At the front of each track of a small field robot, an idler wheel turns on a fixed axle that sticks out from a 12 mm sliding steel plate with a 12.5 mm hole. The wheel has two sealed ball bearings, 15 x 32 x 9 with inner rings 20.4 mm across; they span 60 mm, starting 42 mm from the plate's outer face, and the wheel must come off while the axle stays put. Behind the plate there is a slot 24 mm high and only 8 mm deep before the hull; in reverse the track loads the wheel's middle with 1.1 kN, mud is constant, and we need ten axles a year.

With 8 mm behind the plate, only a thin M12 nut fits. The threaded end projects 7.5 mm, which leaves 0.5 mm to the hull. The axle has to be held from the front, so I turn it from 22 mm hexagon C45 and leave the flats for a spanner.

Next to the bearing the hexagon is turned down to 20 mm over 3 mm. It then bears on the inner ring alone; the hexagon's corners would rub on the seal.

The 15 mm journal is bent where it begins, 30 mm from the wheel's middle: 1.1 kN × 30 mm = 33 N m, or 100 MPa. At the plate the moment is 79 N m. The tightened nut holds it by clamping the hexagon's face: 15 kN at 11 mm gives 165 N m. A circlip groove beyond the outer bearing keeps the wheel on and lets it come off. The axle is zinc-plated against the mud.

The part in CadQuery (millimetres):

```python
"""Idler axle."""

import math
import cadquery as cq

LEAD_IN = 0.5  # chamfer on seats, spigots and shaft ends
RACE_PLAY = 0.01
HULL_W = 340
TRACK_X = 262
WHEEL_W = 60
WHEEL_BEARING = (15, 20.4, 32, 9)
CIRCLIPS = {15: (14.3, 1, 19.4), 25: (23.9, 1.2, 30.5)}  # DIN 471: groove, thickness, outside
FRAME_T, FRAME_X = 8, HULL_W / 2  # side frame
FRAME_OUT, WHEEL_IN = FRAME_X + FRAME_T, TRACK_X - WHEEL_W / 2
STUB_FLATS = 22
STUB_NECK = 20
STUB_THREAD = 12
STUB_END = 3
SLIDER_T = 12

thread = SLIDER_T + 7.5
reach = WHEEL_IN - FRAME_OUT - SLIDER_T
journal = WHEEL_W
d = WHEEL_BEARING[0] - RACE_PLAY
neck = 3

groove, width, _ = CIRCLIPS[WHEEL_BEARING[0]]
clip, relief, over_corners = reach + journal + 0.1, STUB_THREAD - 2.6, STUB_FLATS / math.cos(math.radians(30))
end = clip + STUB_END

# half section: (radius, z)
section = [
    (0, -thread),
    (relief / 2, -thread),
    (STUB_THREAD / 2, 1.3 - thread),
    (STUB_THREAD / 2, -4 - LEAD_IN),
    (STUB_THREAD / 2 - LEAD_IN, -4),
    (relief / 2, -4),
    (relief / 2, 0),
    (over_corners / 2 - LEAD_IN, 0),
    (over_corners / 2, LEAD_IN),
    (over_corners / 2, reach - neck - LEAD_IN),
    (over_corners / 2 - LEAD_IN, reach - neck),
    (STUB_NECK / 2, reach - neck),
    (STUB_NECK / 2, reach - LEAD_IN),
    (STUB_NECK / 2 - LEAD_IN, reach),
    (d / 2, reach),
    (d / 2, clip),
    (groove / 2, clip),
    (groove / 2, clip + width + 0.1),
    (d / 2, clip + width + 0.1),
    (d / 2, end - LEAD_IN),
    (d / 2 - LEAD_IN, end),
    (0, end),
]
axle = cq.Workplane("XZ").polyline(section).close().revolve(360, (0, 0), (0, 1))

# hexagon for the spanner
around_hexagon = cq.Workplane("XY").circle(STUB_FLATS).polygon(6, over_corners).extrude(reach)

result = axle.cut(around_hexagon)
```
